End plate for the rear cross brace of a laboratory table frame. It lets the brace be bolted between two finished leg pairs.

- One side meets the end of the brace, a 50.8 mm square steel tube centred on the plate.
- The other side lies flat against a leg of 50.8 mm square tube. The plate must not project beyond the leg's width.
- Two M8 bolts pass through the plate and leg, 40 mm above and 40 mm below the brace's axis. In the leg they run through steel sleeves of 9 mm bore and 13 mm outside diameter.
- The hexagon heads, 13 mm across flats, bear on the brace's side of the plate without washers.
- The gap between the legs leaves 6 mm for each plate.
- When the legs lean sideways, the bolts pull on the plate above and below the tube.
- Used indoors and wiped with diluted alcohol.
- Two per frame, 600 a year.

This is a flat plate with two holes, so at 600 a year it is laser cut from 6 mm S235, which welds readily to the brace. It is powder coated together with it.

The width of 50.8 mm matches leg and tube, so the sides finish flush. The height of 104 mm puts 12 mm of plate beyond each bolt's axis. That supports the whole head, whose corners reach 7.5 mm. Above and below the tube, the plate also gives the weld bead a land.

The 9 mm holes match the sleeves in the leg and give an M8 bolt 1 mm of play.

Thickness matters where the plate overhangs the tube, because each bolt pulls 14.6 mm from the tube's face. There the plate starts to yield at 50.8 · 6²/6 · 235/14.6 = 4.9 kN per bolt. A 3 mm plate would bear only a quarter of that.

CAD program (FreeCAD, mm):

```python
"""Brace flange."""

import FreeCAD as App
import Part
from FreeCAD import Vector

PLATE_T = 6
PLATE_R = 2
LEG = 50.8
BRACE_Z, FLANGE_H = 150, 104
BOLT_HOLE = 9
BOLT_PITCH = 80
BOLT_HEIGHTS = [BRACE_Z - BOLT_PITCH / 2, BRACE_Z + BOLT_PITCH / 2]
w = LEG
h = FLANGE_H
t = PLATE_T
holes = [(0, z - BRACE_Z) for z in BOLT_HEIGHTS]
d = BOLT_HOLE
r = PLATE_R

flat = Part.makeBox(w, h, t, Vector(-w / 2, -h / 2, 0))
corners = [e for e in flat.Edges if e.BoundBox.ZLength > t / 2]
flat = flat.makeFillet(r, corners)
for x, y in holes:
    flat = flat.cut(Part.makeCylinder(d / 2, t + 2, Vector(x, y, -1)))

result = flat
Part.show(result)
```
